- Lines half of a wheel opening in a robot's side covers. The same part fits front left and rear right, 6,000 a year.
- Datum: the wheel's axle, 90 mm above the floor, and the robot's middle plane.
- Wheel: 180 mm across, its outer face 325 mm from the middle plane.
- The cover's opening has a radius of 117 mm. Its 3 mm side wall stands 323 mm out at a height of 56 mm, 320 at 105 and 310 at 174. Above that, at the front, a deck hump of the same radius ends 299.5 mm out. The rear has no hump: there the rear cover's side goes on up, from 309 mm out at a height of 174 to 303 at 205, with an opening of 117.5 mm radius.
- The front covers tilt by 4.5° either way about an axis 80 mm ahead of the axle and 5 below it. The wheel doesn't tilt with them.
- The front and rear covers meet over the axle and must not touch.
- Fingers and feet should find no wide gap at the tyre.

The tilt sets the inner radius. At 4.5° the trim's upper end comes down by 75 × sin 4.5° = 5.9 mm. With a lip at 98 mm, 8 mm off the tyre, about 2 mm remain.

The same tilt moves the top of the arch, 122 mm above the tilt's axis, back by 9.6 mm. The trim therefore ends 5 mm short of the axle, and with its neighbour leaves a seam of 10 mm.

It is moulded in PC-ABS with a 2.5 mm wall and is hollow behind. From the cover's opening the face slopes in to the lip, 325 mm out, level with the wheel. At the top it bridges from the side wall to the deck's hump, or at the rear to the edge of the rear cover's opening.

A flange about 2 mm thick reaches behind the cover, out to a radius of 127 mm, and is bonded there. Both ends are closed by a wall, which stiffens them and lets the mould shut on flat faces. The gate is on the hidden flange.

The model, in CadQuery:

```python
"""Arch trim, drawn in its place at the front left.

The origin lies on the floor under the axle, in the robot's middle plane; x points to the left, -y ahead and z up.
"""

import math
import cadquery as cq

WALL = 3
SMALL_BLEND = 1
SEAM = 5  # half the seam between the front and the rear covers, which move with the chassis hinge
SKIRT_Z = 56
CREASE_Z = 105
DECK_Z = 174
FRONT_WALL = [(SKIRT_Z, (323, 471, 580, 148)), (CREASE_Z, (320, 470, 579, 141)), (DECK_Z, (310, 468.5, 577.5, 126))]
ARCH_R = 117
ARCH_LIP = 98
ARCH_X = 300  # where the deck's hump ends and the arch trim starts
BUMPER = (325, 475, 680, 120)
WHEEL_R = 90


def peg(r, start, end, draft):
    """A round body about the axle, of radius r at its start, narrowing by the draft."""
    length = end - start
    return cq.Workplane(obj=cq.Solid.makeCone(
        r, r - length * math.tan(math.radians(draft)), length, cq.Vector(start, 0, WHEEL_R), cq.Vector(1, 0, 0)
    ))


def behind_side(inset, ledge=False):
    """All that lies inboard of the left side wall; with a ledge, it ends at the hump above the deck."""
    (low, (a, *_)), (mid, (b, *_)), (top, (c, *_)) = FRONT_WALL
    upper = [(c + 1 - inset, top - 7), (ARCH_X, top - WALL), (ARCH_X, 250)] if ledge else [(c - inset, top)]
    points = [(250, low - 49), (2 * a - b - inset, low - 49), (b - inset, mid), *upper, (250, upper[-1][1])]
    return cq.Workplane("XZ").polyline(points).close().extrude(200, both=True)


def body(inset):
    lean, lip = math.radians(4.5), BUMPER[0]

    def circle(r, x, lean=0):
        plane = cq.Plane((x - inset, 0, WHEEL_R), (0, 1, 0), (math.cos(lean), 0, math.sin(lean)))
        return cq.Workplane(plane).circle(r / math.cos(lean)).val()

    low, seam = SKIRT_Z + inset, -SEAM - inset  # both ends have a wall, so that the mould shuts on the flat
    ends = (
        cq.Workplane("YZ", origin=(ARCH_X - 5, 0, 0))
        .polyline([(-200, low), (seam, low), (seam, 300), (-200, 300)])
        .close()
        .extrude(335 - (ARCH_X - 5), taper=1)
    )
    sections = [
        circle(ARCH_R + 12, ARCH_X - 12),
        circle(ARCH_R + 2, lip - 5.5, lean),
        circle(ARCH_LIP + 4 - 0.6 * inset, lip),
    ]
    ring = (
        cq.Workplane(obj=cq.Solid.makeLoft(sections, True))
        .intersect(peg(ARCH_R - 0.1 - inset, ARCH_X - 3, 330, 1))
        .cut(peg(ARCH_LIP + inset, ARCH_X - 4, 330, -1))
        .intersect(ends)
    )
    if inset:
        ring = ring.edges("not <X").fillet(SMALL_BLEND)
    return ring


# bonded behind the shell
flange = (
    cq.Workplane("YZ", origin=(ARCH_X, 0, WHEEL_R))
    .circle(ARCH_R + 10)
    .circle(ARCH_R - 2)
    .extrude(330 - ARCH_X)
    .intersect(
        cq.Workplane("XY", origin=(0, -200, SKIRT_Z + 4))
        .box(400, 200, DECK_Z - 9 - (SKIRT_Z + 4), centered=False)
    )
    .intersect(behind_side(WALL + 0.05))
)

outside = body(0).union(flange).cut(behind_side(WALL + 2.2, ledge=True))

result = outside.cut(body(2.5))
```
